Holding a solar panel on a toy car so that a child can aim it at the sun is this part's job; it also forms the car's rear wing. The panel is 35.5 × 30 × 2.5 mm and lies on two adhesive pads, 5 × 18 × 0.5 mm. Two 0.7 mm wires leave its back 3 mm each side of the middle, 12.3 mm behind its front edge, and must stand a tug. The car offers a 4.4 mm ball on a 3 mm stalk that stands almost upright. The panel should balance over the ball, tip 33° nose down and 52° nose up, lean 16° and hold against 1 mN m. It must take 30 N straight down, come off when forced and go back on by hand. It may lie in the sun at 60 °C. Production is 100,000 a year.

Tray, wing and socket are one ABS moulding. The socket's centre lies 16.3 mm behind the front edge, 0.4 mm from the panel's middle, so a push there hardly tips it while it is level. A slit splits the socket into two jaws. Their cavity is 4.2 mm, so the 4.4 mm ball keeps them sprung and friction holds the setting. The mouth is 3.7 mm; each jaw springs 0.35 mm to pass the ball, in either direction.

The spring is the floor between the jaws, 1.2 mm thick, which runs into them with a radius of 0.8 mm to spread the strain. Two slides in the mould free the jaws' outsides before they strip off the core. The tray leaves 0.25 mm beside the panel, whose rear edge tucks in under the wing. A hollow below it, open to the rear, takes the wires, and each is pinched in a 0.5 mm slot away from the socket's spring.

The part in build123d (millimetres):

```python
"""Panel mount. Tray with its spoiler, and the ball's socket underneath, whose jaws are drawn as moulded, before the ball spreads them."""

import math
from build123d import *

WALL = 1.2
MARK_DEPTH = 0.2
BALL_PRESS = 0.2  # the socket's springy jaws
LEAD_IN = 0.3
BALL_D = 4.4
MOUNT_W, MOUNT_CORNER, TRAY_L, RIM_H, RIM_T = 39, 3, 24.5, 2.9, 1.5
RIM_ROUND, TRAY_CHAMFER = 0.9, 0.9
WING_FRONT = [(19, RIM_H), (29.9, 8.1)]  # the spoiler's edges as seen from the side: start and end of an arc
WING_REAR = [(23, 0), (36.6, 6.8)]
WING_R, WING_SLOPE = 5.6, 11
WING_SEAT_Y, WING_SEAT_W, WING_SEAT_L = 33, 24.5, 5.2  # shallow recess under the bar
DISH_Y, DISH_R, DISH_FLOOR_R, DISH_DEPTH = 18.7, 11, 7, 1.6
SOCKET_Y, SOCKET_Z, SOCKET_R, SOCKET_LIP, SOCKET_MOUTH, SOCKET_SLIT = 16.3, -5.5, 3.5, 1.5, 3.7, 3.3
SOCKET_ROOT_R = 0.8  # the dish's floor between the jaws is their spring, and runs into them with a round root
DISH_END = SOCKET_Y + SOCKET_R + 0.5
V_FLANK = [(3.3, DISH_END), (7, TRAY_L)]  # the left edge of the V behind the socket
CLEAT_SLOT, CLEAT_PITCH, CLEAT_L = 0.5, 1.5, 1  # width, spacing, and depth to the lead's middle
MOUNT_CLEAT_AT = 1.8  # the mount's slots lie so far along the flanks of its V, clear of the jaws' spring
LEAD_D = 0.7
ON_BASE = (Align.CENTER, Align.CENTER, Align.MIN)
FROM_EDGE = (Align.CENTER, Align.MIN)


def tan(degrees):
    return math.tan(math.radians(degrees))


def cleat(count):
    """Slots that run in from an edge along y = 0, each with a flared mouth."""
    with BuildSketch() as slots:
        with GridLocations(CLEAT_PITCH, 0, count, 1):
            with Locations((0, -LEAD_IN)):
                RectangleRounded(CLEAT_SLOT, LEAD_IN + CLEAT_L + LEAD_D / 2, 0.2, align=FROM_EDGE)
            Trapezoid(CLEAT_SLOT + 2 * LEAD_IN * tan(30), LEAD_IN, 60, align=FROM_EDGE)
    return slots.sketch


def spoiler_arch(wall):
    """The mount as seen from the front, less wall; its top falls a little toward the rear."""
    y, z = WING_FRONT[1]
    with BuildPart() as arch:
        with BuildSketch(Plane((0, y, z), x_dir=(1, 0, 0), z_dir=(0, -1, tan(WING_SLOPE)))):
            with Locations((0, -wall)):
                RectangleRounded(MOUNT_W - 2 * wall, 40, WING_R - wall, align=(Align.CENTER, Align.MAX))
        extrude(amount=MOUNT_W, both=True)
    return arch.part


def dish(wall):
    """The hollow under the panel that takes the leads; open to the rear."""
    with BuildPart() as bowl:
        for z, r in ((wall + 0.2, DISH_R + 0.5), (wall - DISH_DEPTH, DISH_FLOOR_R)):
            with BuildSketch(Plane.XY.offset(z)):
                with Locations((0, DISH_Y)):
                    Circle(r - wall / 4)
                    Rectangle(2 * r - wall / 2, DISH_R + 1, align=FROM_EDGE)
        loft(ruled=True)
    return bowl.part


def tray_end():
    """All that lies behind the tray's floor: a V for the leads, and a notch under each arm."""
    half = [*V_FLANK, (12.5, TRAY_L), (15.5, TRAY_L - 2.3), (MOUNT_W, TRAY_L - 2.3), (MOUNT_W, 2 * TRAY_L)]
    with BuildPart() as behind:
        with BuildSketch():
            Polygon(*half, *[(-x, y) for x, y in half[::-1]], align=None)
        extrude(amount=12, both=True)
    return behind.part


def mount_cleat():
    """The mouth of the mount's left slot, with y running into it, square to the V's flank."""
    start, end = (Vector(p) for p in V_FLANK)
    along = (end - start).normalized()
    return Plane(start + along * MOUNT_CLEAT_AT, x_dir=-along, z_dir=(0, 0, 1)).location


with BuildPart() as opening:
    with BuildSketch(Plane.XY.offset(WALL)):
        with Locations((0, RIM_T)):
            RectangleRounded(MOUNT_W - 2 * RIM_T + 0.01, 2 * TRAY_L, MOUNT_CORNER - RIM_T, align=FROM_EDGE)
    extrude(amount=12)
    add(tray_end())
    add(spoiler_arch(RIM_T), mode=Mode.INTERSECT)
with BuildPart() as recess:
    with Locations((0, WING_SEAT_Y, RIM_H)):
        Box(WING_SEAT_W, WING_SEAT_L, 12, align=ON_BASE)
    add(spoiler_arch(RIM_T - MARK_DEPTH), mode=Mode.INTERSECT)
with BuildPart() as mount:
    with BuildSketch(Plane.YZ):
        with BuildLine():
            front = TangentArc(*WING_FRONT, tangent=(1, 0))
            rear = TangentArc(*WING_REAR, tangent=(1, 0))
            Polyline(front @ 0, (-1, RIM_H), (-1, 0), rear @ 0)
            Polyline(front @ 1, front @ 1 + (front % 1) * 3, rear @ 1 + (rear % 1) * 3, rear @ 1)
        make_face()
    extrude(amount=MOUNT_W, both=True)
    add(spoiler_arch(0), mode=Mode.INTERSECT)
    split(bisect_by=Plane.XZ, keep=Keep.BOTTOM)
    fillet(mount.edges().filter_by(Axis.Z).group_by(Axis.Y)[0], MOUNT_CORNER)
    fillet(mount.edges().filter_by(Axis.X).group_by(Axis.Y)[0].sort_by(Axis.Z)[-1], RIM_ROUND)
    chamfer(mount.edges().filter_by(Axis.X).group_by(Axis.Y)[0].sort_by(Axis.Z)[0], TRAY_CHAMFER)
    add(dish(0))
    add([opening.part, dish(WALL)], mode=Mode.SUBTRACT)
    add(recess.part, mode=Mode.SUBTRACT)
    with BuildPart():
        with Locations((0, SOCKET_Y, SOCKET_Z - SOCKET_LIP)):
            Cone(SOCKET_R, SOCKET_R + 0.4, SOCKET_LIP - SOCKET_Z - DISH_DEPTH + 0.6, align=ON_BASE)
            Cone(SOCKET_MOUTH / 2 + 0.55, SOCKET_MOUTH / 2, 0.45, align=ON_BASE, mode=Mode.SUBTRACT)
            Cylinder(SOCKET_MOUTH / 2, SOCKET_LIP, align=ON_BASE, mode=Mode.SUBTRACT)
        with Locations((0, SOCKET_Y, SOCKET_Z)):
            Sphere((BALL_D - BALL_PRESS) / 2, mode=Mode.SUBTRACT)
        with BuildSketch(Plane.XZ) as slit:  # a slit leaves two springy jaws
            with Locations((0, SOCKET_Z - SOCKET_LIP)):
                Trapezoid(SOCKET_SLIT + 0.1, SOCKET_LIP - SOCKET_Z - DISH_DEPTH, 89, align=FROM_EDGE)
            fillet(slit.vertices().group_by(Axis.Y)[-1], SOCKET_ROOT_R)
        extrude(amount=-TRAY_L, mode=Mode.SUBTRACT)
    with BuildSketch():  # the leads are pressed into this cleat from behind, once the panel is stuck down
        with Locations(mount_cleat()):
            add(cleat(1))
        mirror(about=Plane.YZ)
    extrude(amount=SOCKET_Z, mode=Mode.SUBTRACT)

result = mount.part
```
